We need the inner bearing block of a sliding arm. It sits in a channel beam and guides two 16 mm rods.

Datum: midway between the rods, on the block's outer end.
- Rods 72 mm apart, in ball bushes 28 × 37 mm, put in from the inner end.
- Beam: 112 mm wide inside, roof 42 mm up, lid 20 mm down. The bends between roof and sides have a radius of 4 mm inside.
- 13 mm in from datum: M5 screws at ±22 and M8 chassis bolts at ±40 from above, M4 lid screws at ±12 from below. Two 5 mm dowels at ±44, 34 mm in.
- A belt loop, 26.5 mm across and 10 mm high, passes 25.5 mm up.
- An M8 × 45 sensor looks inwards, 27 mm to the front and 20 mm up.
- A rubber buffer with an M6 stud on the inner end, at the middle.

The length may be up to 50 mm. A knock on the arm loads one bush with about 500 N. Damp, some grit. 200 a year.

Two bores must be parallel to each other and square to the block, so it is milled from 6061 with both bush seats bored in one set-up. A casting would need the same machining and a pattern as well.

The block is 111 × 62 × 45 mm: 0.5 mm of play on each side of the beam, and the full height between roof and lid, so it takes screws from both. The chamfers on its top edges are 4 mm, to clear the beam's bends: at 3 mm they would foul by 0.03 mm with the block in the middle and by 0.12 mm at the end of its play, so it would not lie flat against the roof. The 37 mm seats leave an 8 mm shoulder, bored to 18 mm for the rod. On the open end, two M5 button heads overlap the bushes' rims and keep them in.

The belt passes through a notch, 32 mm wide and 28 mm deep from the top, nearly 3 mm clear on each side. The sensor's bore is 11 mm for the first 30 mm and 8 mm for the last 15, where the sensor is gripped. Between the wider part and the bush, 2.4 mm of wall is left.

The dowel holes are reamed through the beam with the rods in place.

CAD program (build123d, mm):

```python
"""Inner block."""

from build123d import *

RAIL_Z = 142
PLATE_T = 5
BEAM_T = 3
BEAM_TOP = RAIL_Z - PLATE_T
BEAM_BOTTOM = 72
ROD_D = 16
ROD_Y = 36
ROD_Z = 92
BUSH_D = 28
BUSH_L = 37
KEEPER_Y = 18.4
BLOCK_W = 111
BLOCK_L = 45
INNER_X = -180
ARM_BOLT_X, ARM_BOLT_Y, BLOCK_SCREW_Y, LID_SCREW_Y = 167, 40, 22, 12
DOWEL_D, DOWEL_L, DOWEL_Y, DOWEL_IN = 5, 12, 44, 34  # two dowels locate each bearing block in the beam
SENSOR_THREAD = 15
END_SENSOR = (-27, 20)
PITCH = {3: 0.5, 4: 0.7, 5: 0.8, 6: 1, 8: 1.25, 10: 1.5, 12: 1.75}
LEAD_IN = 0.5
LOW = (Align.CENTER, Align.CENTER, Align.MIN)
UP = (0, 0, 1)
DOWN = (0, 0, -1)
REAR = (0, 1, 0)
FRONT = (0, -1, 0)
YP = REAR
YN = FRONT


def at(point, way=UP, x=None):
    return Location(Plane(origin=point, x_dir=x, z_dir=way))


def level(points, z):
    return [(x, y, z) for x, y in points]


def boss(points, way, d, length, mode=Mode.ADD):
    with Locations(*[at(p, way) for p in points]):
        Cylinder(d / 2, length, align=LOW, mode=mode)


def hole(points, way, d, depth):
    boss(points, way, d, depth, Mode.SUBTRACT)


def tapped(points, way, d, depth):
    """A blind thread, and the tap drill's hole beyond it."""
    hole(points, way, d, depth)
    hole(points, way, round(d - PITCH[d], 1), depth + 2.5 * PITCH[d])


def seat(points, way, d, depth):
    """A fitting bore with its lead-in."""
    hole(points, way, d, depth)
    with Locations(*[at(p, way) for p in points]):
        Cone(d / 2 + LEAD_IN, d / 2, LEAD_IN, align=LOW, mode=Mode.SUBTRACT)


BLOCK_TOP, BLOCK_BOTTOM = BEAM_TOP - BEAM_T - ROD_Z, BEAM_BOTTOM - ROD_Z  # blocks lie with z along the rods, y up, about the rods' middle
RODS, KEEPERS = [(-ROD_Y, 0), (ROD_Y, 0)], [(-KEEPER_Y, 0), (KEEPER_Y, 0)]


def beam_block(length, screws_z, bolts):
    """A block that fills the beam, with the threads for its top and its lid."""
    x = BLOCK_W / 2
    with BuildSketch() as section:
        Polygon((-x, BLOCK_BOTTOM), (x, BLOCK_BOTTOM), (x, BLOCK_TOP - 4), (x - 4, BLOCK_TOP), (4 - x, BLOCK_TOP), (-x, BLOCK_TOP - 4), align=None)  # the chamfers clear the beam's bends
    extrude(section.sketch, length)
    tapped([(s * BLOCK_SCREW_Y, BLOCK_TOP, screws_z) for s in (-1, 1)], YN, 5, 11)
    tapped([(s * LID_SCREW_Y, BLOCK_BOTTOM, screws_z) for s in (-1, 1)], YP, 4, 10)
    if bolts:
        tapped([(s * ARM_BOLT_Y, BLOCK_TOP, screws_z) for s in (-1, 1)], YN, 8, 14)


def bush_seats():
    seat(level(RODS, BLOCK_L), DOWN, BUSH_D, BUSH_L)
    hole(level(RODS, BLOCK_L), DOWN, ROD_D + 2, BLOCK_L)
    tapped(level(KEEPERS, BLOCK_L), DOWN, 5, 10)
    hole([(s * DOWEL_Y, BLOCK_TOP, DOWEL_IN) for s in (-1, 1)], YN, DOWEL_D - 0.02, DOWEL_L - 1)


def sensor_seat(spot, back, way):
    hole([(*spot, back)], way, 8, BLOCK_L)
    hole([(*spot, back)], way, 11, BLOCK_L - SENSOR_THREAD)


with BuildPart() as block:
    beam_block(BLOCK_L, -ARM_BOLT_X - INNER_X, True)
    bush_seats()
    tapped([(0, 0, BLOCK_L)], DOWN, 6, 14)  # buffer
    sensor_seat(END_SENSOR, 0, UP)
    with BuildSketch():
        with Locations((0, BLOCK_TOP)):
            RectangleRounded(32, 56, 7)  # way for the belt
    extrude(amount=BLOCK_L, mode=Mode.SUBTRACT)

result = block.part
```
